Please design the shell round the rear of the robot's base. It takes knocks from shoes and trolleys. The front needs the same outline and sonar holes, plus a shallow panel for the name; 150 of each a year, and tooling money is tight. Separate ribs, bonded inside, will stiffen it and take its screws.

From the robot's middle, centreline and floor: the side panels end 279 mm back, with outer faces 290 mm out. The cabinet above bows at R2280, reaching 440 mm. Cover heights 57 to 240; a scanner looks out above 249.

Openings needed:
- Sonar pairs, 18 mm barrels 25 mm apart vertically, centred at height 207: two at 195 mm either side on the end, one on each flank 334 mm back.
- Four 6 mm contact sleeves, 40 mm either side, heights 130 and 150.
- Four controls with knobs up to 28 mm across, 105 and 150 mm either side, height 140. They stay on the frame when the cover comes off.

One tool should serve both ends, so I vacuum form the shell in ABS, which is tough enough for kicks. The sunk name panel, 6 mm deep with rounded 45° ramps, therefore appears at the rear too. Only the drilling differs.

The cover is a band open at top and bottom, 2.5 mm thick and 190 mm high, from height 52 to 242. That hides the deck's edge and stays below the scanner's view. It follows the cabinet's R2280 bow and turns the corners at R40. The flanks start 2 mm behind the side panels and lean in by 3°, so the shell draws off its tool.

The sonar barrels get eight 18.2 mm holes, and the contact sleeves four of 6.2 mm. The controls pass through four 32 mm holes with at least 2 mm all round, so the cover pulls straight off without touching a switch. All holes are drilled in a jig after forming.

The model, in build123d:

```python
"""Rear cover, drawn as if at the front: x = 0 is the robot's middle, the end lies toward -x, and z = 0 is the cover's lower edge, 52 above the floor."""

from functools import cache
from math import asin, cos, radians, sin, tan
from build123d import *

HALF_L, HALF_W = 440, 290
BOW_R = 2280                                    # both ends bow outward
BODY_R = 40                                     # upright corners
SKIRT_Z, SHELF_Z = 52, 242                      # base shell
POST_X = 280
WALL = 2.5
DRAFT = 3                                       # on the cover's wings, in degrees
FASCIA_TOP, FASCIA_FOOT, FASCIA_H, FASCIA_SINK, FASCIA_R, FASCIA_RAMP, FASCIA_BLEND = 314, 268, 73, 6, 30, 45, 5
SONAR_Z, SONAR_X, SONAR_Y, SONAR_PITCH, SONAR_D = 207, 334, 195, 25, 18
CONTACT_Z = 140
STRIP_PITCH = 20
STRIP_SCREW_Y = 40
STRIP_SLEEVE = (6, 4.3, 5.5)
SWITCH_Z = 140
SWITCH_Y = (105, 150)
KNOB_HOLE = 32
REAR_PANEL = {"Isolator": -SWITCH_Y[1], "Power button": -SWITCH_Y[0], "Charge socket": SWITCH_Y[0], "Brake release": SWITCH_Y[1]}
UP = (0, 0, 1)
LEFT = (-1, 0, 0)
RIGHT = (1, 0, 0)
AFT = (0, 1, 0)


def facing(point, way):
    """A place whose z points that way."""
    return Location(Plane(point, z_dir=way))


def grid(pitch, middle=(0, 0)):
    """The corners of a rectangle; two points if one pitch is 0."""
    return sorted({(middle[0] + i * pitch[0] / 2, middle[1] + j * pitch[1] / 2) for i in (-1, 1) for j in (-1, 1)})


def drill(d, places, depth=30):
    """Holes in the open part, to that depth each way from their places."""
    with Locations(*places):
        Cylinder(d / 2, 2 * depth, mode=Mode.SUBTRACT)


def bow(inset):
    """All that lies behind the bowed front end."""
    return Pos(BOW_R - HALF_L, 0) * Face(Wire.make_circle(BOW_R - inset))


def behind_bow(point):
    """How far the point lies behind the bowed front end."""
    return BOW_R - Vector(point.X + HALF_L - BOW_R, point.Y).length


def on_bow(y, z):
    """A place on the outside of the front end, z pointing out of it and y up."""
    turn = asin(y / BOW_R)
    out = Vector(-cos(turn), sin(turn), 0)
    return Location(Plane(Vector(BOW_R - HALF_L, 0, z) + out * BOW_R, x_dir=Vector(UP).cross(out), z_dir=out))


def on_wing(side, x, z):
    """A place on the outside of the front cover's wing, z pointing out of it and y up."""
    out = Vector(-sin(radians(DRAFT)), side * cos(radians(DRAFT)), 0)
    return Location(Plane((-x, side * (HALF_W - (x - POST_X) * tan(radians(DRAFT))), z), x_dir=Vector(UP).cross(out), z_dir=out))


def end_plan(inset, root=0, draft=0):
    """Plan of the cover from x = -root to the front end."""
    side = [(-x, HALF_W - inset / cos(radians(draft)) - (x - POST_X) * tan(radians(draft))) for x in (root, HALF_L + 20)]
    with BuildSketch() as plan:
        Polygon(*side, *[(x, -y) for x, y in reversed(side)], align=None)
        add(bow(inset), mode=Mode.INTERSECT)
        fillet(plan.vertices().group_by(Axis.X)[0], BODY_R - inset)
    return plan.sketch


@cache
def cover_body(inset, root, past=0):
    """The base's end with its sunk fascia, solid; z = 0 is the skirt's edge."""
    high, lean, over = SHELF_Z - SKIRT_Z, (FASCIA_TOP - FASCIA_FOOT) / 2 / FASCIA_H, 50
    with BuildPart() as hollow:
        with BuildSketch(Plane((-HALF_L, 0, high), x_dir=AFT, z_dir=RIGHT)) as outline:
            top = FASCIA_TOP / 2 + over * lean
            Polygon((-top, over), (-FASCIA_FOOT / 2, -FASCIA_H), (FASCIA_FOOT / 2, -FASCIA_H), (top, over), align=None)
            fillet(outline.vertices().group_by(Axis.Y)[0], FASCIA_R)
            offset(amount=inset / cos(radians(FASCIA_RAMP)), kind=Kind.INTERSECTION)
        extrude(amount=3 * FASCIA_SINK, taper=FASCIA_RAMP)
        extrude(bow(inset + FASCIA_SINK), amount=high + over, mode=Mode.SUBTRACT)
    with BuildPart() as body:
        extrude(Pos(0, 0, -past) * end_plan(inset, root, DRAFT), amount=high + 2 * past)
        add(hollow.part, mode=Mode.SUBTRACT)
        for depth, radius in ((inset, FASCIA_BLEND + WALL - inset), (inset + FASCIA_SINK, FASCIA_BLEND + inset)):
            fillet([edge for edge in body.edges() if abs(behind_bow(edge @ 0.5) - depth) < 0.01 and high - 2 * FASCIA_H < (edge @ 0.5).Z < high + past - 1 and abs((edge @ 0.5).Y) < top], radius)
    return body.part


SONARS = [on_wing(-1, SONAR_X, SONAR_Z), on_bow(-SONAR_Y, SONAR_Z), on_bow(SONAR_Y, SONAR_Z), on_wing(1, SONAR_X, SONAR_Z)]
STRIP_SCREWS = [facing((-HALF_L, y, CONTACT_Z + z), LEFT) for y, z in grid((2 * STRIP_SCREW_Y, STRIP_PITCH))]


def cover_holes(rear):
    """(diameter, place) of each hole, for a cover that stands at the front."""
    holes = [(SONAR_D + 0.2, at * Pos(0, side * SONAR_PITCH / 2)) for at in SONARS for side in (-1, 1)]
    if rear:        # contact sleeves and controls
        holes += [(STRIP_SLEEVE[0] + 0.2, at) for at in STRIP_SCREWS] + [(KNOB_HOLE, facing((on_bow(y, 0).position.X - 1, y, SWITCH_Z), LEFT)) for y in REAR_PANEL.values()]
    return [(d, Pos(0, 0, -SKIRT_Z) * at) for d, at in holes]


rear = True

with BuildPart() as cover:
    add(cover_body(0, POST_X + 1))
    add(cover_body(WALL, POST_X, 1), mode=Mode.SUBTRACT)
    for d, at in cover_holes(rear):
        drill(d, [at], 6)

result = cover.part
```
